- Middle body of a servo motor: holds the stator and sheds its heat, about 230 W in 40 °C air. Front joint z = 0, rear joint z = 224.5, y up.
- Stator: steel stack 125.26 ± 0.055 across, z = 62 to 172, entering from the rear; 60 N m must not turn it, even at 110 °C. Two 1.4 mm leads run along its back at 69° from +x and dip inward ahead of it.
- Flange: bore 131 x 6.5, O-ring 128 x 1.5, eight M4 screws on a 142 circle, 9° beside the diagonals.
- Rear shield: pilot 130.92 x 6 with an O-ring 128 x 1.5 in its groove, four M4 screws on that circle, 36° from vertical.
- Both joints: 3 mm dowel, 10 long, at (26.5, 63.8).
- Connector on top: seat y = 68.5, x = 22, z = 200; 15 mm port for a cable bush, whose collar of 18.8 x 0.8 lies sunk under the connector; four M2.5 on a 21 square.
- Four M10 bolts with 16 mm heads pass outside, on a 165 circle at 45°.
- Room: 160 mm square. 5,000 a year.

One section can serve the whole length, so the housing is a 6063-T6 extrusion, machined at its ends and seat. A casting of this length would need draft just where the stator must fit evenly.

- Each corner has a flute of R10, whose floor lies 72 mm from the axis. A 16 mm bolt head reaches in to 74.5 mm and passes.
- The hole is extruded at 121 mm and the seat bored to 125 ± 0.02. That leaves a 2 mm shoulder at z = 62 for the stack to land on.
- The stack is 0.26 mm oversize. Warmed to 180 °C, the bore opens by about 0.47 mm and the stator drops in. At 110 °C the fit has lost 0.13 mm, and the loosest pair still grips.
- The wall round the seat is 6 mm at the flat top and 7.5 mm at the sides.
- A channel 10 mm wide in the profile lets the leads past the shoulder.
- The front pilot carries the O-ring's groove, so the flange's bore stays plain.
- The housing cannot shed the 230 W alone. Its painted skin, about 0.1 m², gives off some 110 W at 110 °C in still air, twice what bare metal would, and the flange, rear shield and cover add about 45 W. The other 75 W must go through the flange, so the motor is rated, as servo motors usually are, when bolted to a painted aluminium plate 300 mm square and 12 mm thick, or to a machine face that takes as much. The plate's free surface, about 0.16 m², gives off 75 W at some 80 °C. That is 30 K below the housing, and the way there, along the wall and over two dry joints, takes about 25 K.
- The motor's data sheet has to name this plate. On a face that takes no heat, only 110 + 45 = 155 W can leave. The winding's heat grows with the square of the current, so the lasting torque at standstill then falls to √(155 / 230) = 0.82 of its rating.

The model, in FreeCAD:

```python
"""Housing, built from its front joint at z = 0. The stations named _AT and _END count from the motor's mounting face, 30 mm ahead of that joint."""

import math
import FreeCAD as App
import Part
from FreeCAD import Vector

BODY_R = 70  # arcs at the sides and the bottom
FLAT = 68.5  # top face, from the axis
SIDE_LEAN = 10  # degrees, of the flats beside each arc
FLUTE, FLUTE_R, LOBE_R = 48, 10, 4  # corner flutes for the mounting bolts
TOP_HALF, BEVEL_LOW = 36.5, 63  # where the top's bevels begin and end
HOUSING_AT = 30
SHIELD_AT = 254.5
HOUSING_L = SHIELD_AT - HOUSING_AT
LEAD_IN = 0.5
PILOT_D = 131
PILOT_L = 6
PILOT_PLAY = 0.08
PILOT_DEEP = PILOT_L + 0.5
GROOVE_D, GROOVE_W, GROOVE_FROM = 128.6, 2, 2  # GROOVE_FROM: from the pilot's tip
DOWEL_D, DOWEL_L, DOWEL_SPOT = 3, 10, (26.5, 63.8)
DOWEL_TIGHT = 2.98
TIE_R, TIE_SPREAD = 71, 9  # in pairs, so many degrees to each side of the diagonals
TIE_D = 4
TIE_THREAD = 12
TAP_DRILL = {2.5: 2.05, 3: 2.5, 4: 3.3, 5: 4.2, 8: 6.8}
PITCH = {2.5: 0.45, 3: 0.5, 4: 0.7, 5: 0.8, 8: 1.25}
STACK_AT = 92
STACK_L = 110
STACK_END = STACK_AT + STACK_L
STATOR_TURN = 69
STATOR_OD = 125
PROFILE_BORE, CHANNEL_W = 121, 10  # the housing as extruded, with a channel for the brake leads
ENTRY_D, ENTRY_AT = 125.4, STACK_END + 3  # the bore is wider behind the stator's seat
CONNECTOR_X = 22
POWER_AT = 230
PORT_D = 15
PORT_DEEP = 14
BASE_THREAD = 4.8
BASE_DRILL = 5.6
BUSH_SINK_D = 19
BUSH_SINK = 1
BASE_HOLES = 21
BASE_SCREW = 2.5


def tan(degrees):
    return math.tan(math.radians(degrees))


def turned(x, y, degrees):
    c, s = math.cos(math.radians(degrees)), math.sin(math.radians(degrees))
    return x * c - y * s, x * s + y * c


def ring_of(radius, count, first=0):
    return [turned(radius, 0, first + 360 * k / count) for k in range(count)]


def pairs_of(radius, spread):
    """Eight places, so many degrees to each side of the diagonals."""
    return ring_of(radius, 4, 45 - spread) + ring_of(radius, 4, 45 + spread)


TIE_SPOTS = pairs_of(TIE_R, TIE_SPREAD)
SHIELD_SPOTS = [(x, y) for x, y in TIE_SPOTS if abs(y) > abs(x)]
BASE_SPOTS = [(x * BASE_HOLES / 2, y * BASE_HOLES / 2) for x, y in ((1, 1), (-1, 1), (-1, -1), (1, -1))]


def outline(corners, z):
    """A face at height z from corners (x, y, radius)."""
    points = [Vector(x, y, z) for x, y, r in corners]
    arcs = []
    for k, (x, y, r) in enumerate(corners):
        corner = points[k]
        back = (points[k - 1] - corner).normalize()
        ahead = (points[(k + 1) % len(points)] - corner).normalize()
        half = back.getAngle(ahead) / 2
        inward = (back + ahead).normalize()
        reach = r / math.tan(half)
        arcs.append((corner + back * reach, corner + inward * (r / math.sin(half) - r), corner + ahead * reach))
    edges = []
    for k, (start, middle, end) in enumerate(arcs):
        edges.append(Part.Arc(start, middle, end).toShape())
        edges.append(Part.LineSegment(end, arcs[(k + 1) % len(arcs)][0]).toShape())
    return Part.Face(Part.Wire(edges))


def profile(corners):
    """Half a section through the axis, from corners (radius, z)."""
    points = [Vector(r, 0, z) for r, z in corners]
    return Part.Face(Part.makePolygon(points + points[:1]))


def revolved(corners):
    return profile(corners).revolve(Vector(0, 0, 0), Vector(0, 0, 1), 360)


def section_corners():
    """The body's section."""
    apex = BODY_R / math.cos(math.radians(SIDE_LEAN))
    lobe = apex - FLUTE * tan(SIDE_LEAN)
    right = [(TOP_HALF, FLAT, 3), (FLUTE, BEVEL_LOW, 2),
             (FLUTE, FLUTE, FLUTE_R), (lobe, FLUTE, LOBE_R), (apex, 0, BODY_R),
             (lobe, -FLUTE, LOBE_R), (FLUTE, -FLUTE, FLUTE_R), (FLUTE, -lobe, LOBE_R)]
    return right + [(0, -apex, BODY_R)] + [(-x, y, r) for x, y, r in reversed(right)]


def pilot_corners():
    """A pilot that points to -z from a joint face at z = 0, from its tip to its root."""
    r = (PILOT_D - PILOT_PLAY) / 2
    near, far = GROOVE_FROM - PILOT_L, GROOVE_FROM + GROOVE_W - PILOT_L
    return [(r - LEAD_IN, -PILOT_L), (r, LEAD_IN - PILOT_L), (r, near), (GROOVE_D / 2, near), (GROOVE_D / 2, far), (r, far), (r, 0)]


def pilot_waste():
    """What is turned away round a pilot and from its tip."""
    return revolved([(0, -PILOT_L - 2), (0, -PILOT_L), *pilot_corners(), (100, 0), (100, -PILOT_L - 2)])


def socket_waste(face, floor):
    """What is turned away from a rear face and from the bore that takes a pilot."""
    r = PILOT_D / 2
    return revolved([(0, face + 2), (0, floor), (r, floor), (r, face - LEAD_IN), (r + LEAD_IN, face), (100, face), (100, face + 2)])


def drill_depth(d, thread):
    return thread + 4 * PITCH[d]


def drilled(d, deep):
    """A blind hole from z = 0 down, with a point of 140 degrees."""
    return revolved([(0, 1), (d / 2, 1), (d / 2, -deep), (0, -deep - d / 2 / tan(70))])


def tapped(d, thread, deep=None):
    """A tapped hole from z = 0 down."""
    core, deep = TAP_DRILL[d] / 2, deep or drill_depth(d, thread)
    return revolved([(0, 1), (d / 2, 1), (d / 2, -thread), (core, -thread), (core, -deep), (0, -deep - core / tan(70))])


def port_holes():
    """A connector's port and screw holes, from z = 0 down. The screws stand outside the base's seal, so their holes are blind."""
    port = Part.makeCylinder(PORT_D / 2, PORT_DEEP, Vector(0, 0, -PORT_DEEP))
    sink = Part.makeCylinder(BUSH_SINK_D / 2, BUSH_SINK, Vector(0, 0, -BUSH_SINK))
    screw = tapped(BASE_SCREW, BASE_THREAD, BASE_DRILL)
    return [port.fuse(sink)] + [screw.translated(Vector(x, y, 0)) for x, y in BASE_SPOTS]


def from_front(spots, z):
    return [App.Placement(Vector(x, y, z), App.Rotation(Vector(1, 0, 0), 180)) for x, y in spots]


def from_rear(spots, z):
    return [App.Placement(Vector(x, y, z), App.Rotation()) for x, y in spots]


def from_top(x, high, z):
    return App.Placement(Vector(x, high, z), App.Rotation(Vector(1, 0, 0), -90))


def placed(shape, places):
    return [shape.transformed(place.toMatrix()) for place in places]


def profile_hole():
    """The hole of the extruded profile, with the channel of the brake leads"""
    length = HOUSING_L + PILOT_L
    bore = Part.makeCylinder(PROFILE_BORE / 2, length, Vector(0, 0, -PILOT_L))
    middle, half = PROFILE_BORE / 2 - 1, (STATOR_OD - PROFILE_BORE + 1.4) / 2
    corners = [(middle - half, -CHANNEL_W / 2), (middle + half, -CHANNEL_W / 2), (middle + half, CHANNEL_W / 2), (middle - half, CHANNEL_W / 2)]
    channel = outline([(*turned(x, y, STATOR_TURN), 1) for x, y in corners], -PILOT_L).extrude(Vector(0, 0, length))
    return bore.fuse(channel)


def make_housing():
    seat, shoulder, entry, mouth = STATOR_OD / 2, STACK_AT - HOUSING_AT, ENTRY_AT - HOUSING_AT, HOUSING_L - PILOT_DEEP
    housing = outline(section_corners(), -PILOT_L).extrude(Vector(0, 0, HOUSING_L + PILOT_L))
    housing = housing.cut(profile_hole())
    # the stator's seat, with its shoulder and a lead-in
    housing = housing.cut(revolved([(0, shoulder), (seat, shoulder), (seat, entry - 1), (ENTRY_D / 2, entry), (ENTRY_D / 2, mouth - LEAD_IN), (ENTRY_D / 2 + LEAD_IN, mouth), (0, mouth)]))
    housing = housing.cut(pilot_waste())
    housing = housing.cut(socket_waste(HOUSING_L, HOUSING_L - PILOT_DEEP))
    housing = housing.cut(placed(tapped(TIE_D, TIE_THREAD), from_front(TIE_SPOTS, 0) + from_rear(SHIELD_SPOTS, HOUSING_L)))
    dowels = from_front([DOWEL_SPOT], 0) + from_rear([DOWEL_SPOT], HOUSING_L)
    housing = housing.cut(placed(drilled(DOWEL_TIGHT, DOWEL_L / 2 + 0.5), dowels))
    housing = housing.cut(placed(drilled(DOWEL_D - 0.2, DOWEL_L / 2 + 1.5), dowels))
    # port and screw holes of the power connector
    top = from_top(CONNECTOR_X, FLAT, POWER_AT - HOUSING_AT)
    housing = housing.cut([hole.transformed(top.toMatrix()) for hole in port_holes()])
    return housing.removeSplitter()


result = make_housing()
Part.show(result)
```
